The floor of a six-armed spraying drone's hub. Datum: hub centre, x along the skids.

- Arms leave at 30 degrees and every 60 degrees on. Each root, 62 mm wide, stands on the plate with a 6 mm steel spring pin at radius 159 and M5 screws at 147 (on the arm's line) and 192 (20 mm to either side).
- At full thrust each pin pulls outward with 2.8 kN.
- Eight leg posts have 7.8 mm spigots at (±52, ±111.5) and (±72, ±78.5).
- Six M3 board posts stand at radius 76, and six 8 mm canopy grommets at 172, at 0 degrees and every 60 on.
- M3 screws: (-162, 0), (-106, 0), (±20, 0).
- Leads: 12 mm grommets at (-96, -20) and (26, -112); M20 glands at (67.8, -137.5) and (95.6, -121.5).
- The canopy's inside lies 185 mm out between arms, 210 mm at them.
- Hands meet its edge. Outdoors, damp. 150 a year.

The pins settle the sheet. Each bears with 2,800 N / (6 x 2 mm) = 233 MPa on a 2 mm plate, about half the yield of 7075-T6, so I take that alloy and thickness.

The plate is laser-cut, as it is flat and full of holes. The holes for spring pins are drilled to size afterwards, because their fit matters.

The board posts are plain threaded spacers, 8 mm long. Each is held by an M3x5 screw from below, through a 3.4 mm hole, and takes an M3x6 screw through the 2 mm board above. The screws reach 3 and 4 mm into the spacer, so they don't meet. Clinched posts would save the six lower screws, but common steel ones bite only into sheet of up to 80 HRB, and 7075-T6 has about 87.

The outline is a hexagon 179 mm from centre to flat, with an 80 mm wide bay at each arm that ends at 202 mm. That leaves 6 mm or more to the canopy all round. It puts 40 mm of metal outside each pin hole, in the direction of its pull. Corners are rounded to 5 mm.

The rim is chamfered by 0.3 mm on both faces for the hands that meet it. Screw holes are 5.5 and 3.4 mm, and the gland holes 20.5 mm. Bare 7075 pits in the damp, so the plate is anodised once it is cut, drilled and chamfered.

CAD program (CadQuery, mm):

```python
"""Lower plate. The origin is on its underside, 32 mm below the hub's centre, and z points up."""

import math
import cadquery as cq

ARMS = 6
ARM_Z = 590
HEADING = -30
CLEAR = {2.5: 2.9, 3: 3.4, 4: 4.5, 5: 5.5, 6: 6.6}
EDGE_BREAK = 0.3  # on the rims of flat pieces that a hand meets and that are too long to tumble
PLATE_T, ROOT_H = 2, 60
HUB_FLAT, HUB_BAY_R, HUB_BAY_W = 179, 202, 80
ROOT_BOLTS = [(147, 0), (192, -20), (192, 20)]  # each lies clear of the landing loop beneath it
ROOT_PIN_X, ROOT_PIN = 159, (6, 12)  # a spring pin through each plate takes the 2.8 kN of shear at full thrust
POST_SPIGOT = (8, 1.5)
BOARD_POST_R = 76
LEAD_WAY, GLANDS_AT = -60, [(153, -10), (153, 22)]  # plus and minus, along the way that the battery's leads take
GLAND_D = 20
GROMMET = (8.4, 12)
DATA_LEAD_AT = (26, -112)
PUMP_LEAD_AT = (-96, -20)
DRIVER_X = -134
DRIVER_HOLES = 28
MANIFOLD_HOLES = 20
STUD_R = 172
STUD_GROMMET = (4.5, 8)
LEG_SOCKET = (36, 44, 30)
LEG_SOCKET_X = 62
LEG_SCREWS = [(-10, -16.5), (10, 16.5)]
SHOULDER = (186, 95, ARM_Z - ROOT_H / 2 - PLATE_T - LEG_SOCKET[2] / 2)


def polar(r, angle):
    return r * math.cos(math.radians(angle)), r * math.sin(math.radians(angle))


def turned(x, y, angle):
    c, s = polar(1, angle)
    return x * c - y * s, x * s + y * c


ARM_ANGLES = [360 * k / ARMS - HEADING for k in range(ARMS)]  # in the hull's frame
HUB_HOLES = [turned(x, y, a) for a in ARM_ANGLES for x, y in ROOT_BOLTS]
ROOT_PINS = [polar(ROOT_PIN_X, a) for a in ARM_ANGLES]
GLANDS = [turned(x, y, LEAD_WAY) for x, y in GLANDS_AT]
LEG_HOLES = [(end * (LEG_SOCKET_X + dx), side * (dy - SHOULDER[1])) for side in (1, -1) for end in (-1, 1) for dx, dy in LEG_SCREWS]
SMALL_HOLES = [(DRIVER_X - DRIVER_HOLES, 0), (DRIVER_X + DRIVER_HOLES, 0), (-MANIFOLD_HOLES, 0), (MANIFOLD_HOLES, 0)]

# Each bay stands out from a corner of the hexagon, and meets its flats at bay_root
half_w = HUB_BAY_W / 2
bay_root = HUB_FLAT / math.cos(math.radians(30)) - half_w * math.tan(math.radians(30))
BAY = [(bay_root, -half_w), (HUB_BAY_R, -half_w), (HUB_BAY_R, half_w), (bay_root, half_w)]
OUTLINE = [turned(x, y, a) for a in ARM_ANGLES for x, y in BAY]

plate = (
    cq.Workplane("XY")
    .polyline(OUTLINE)
    .close()
    .extrude(PLATE_T)
    .edges("|Z")
    .fillet(5)
    .faces("|Z")
    .edges()
    .chamfer(EDGE_BREAK)
)

plate = (
    plate.faces(">Z")
    .workplane(origin=(0, 0, PLATE_T))
    .pushPoints(HUB_HOLES)
    .hole(CLEAR[5])
    .pushPoints(ROOT_PINS)
    .hole(ROOT_PIN[0])
    .pushPoints(LEG_HOLES)
    .hole(POST_SPIGOT[0])
    .pushPoints(SMALL_HOLES)
    .hole(CLEAR[3])
    .polarArray(STUD_R, 0, 360, ARMS)
    .hole(STUD_GROMMET[1])
    .polarArray(BOARD_POST_R, 0, 360, ARMS)
    .hole(CLEAR[3])  # M3 spacer, screwed on from below, as 7075-T6 is too hard to clinch into
    .pushPoints([PUMP_LEAD_AT, DATA_LEAD_AT])
    .hole(GROMMET[1])
    .pushPoints(GLANDS)
    .hole(GLAND_D + 0.5)  # M20 cable gland
)

result = plate
```
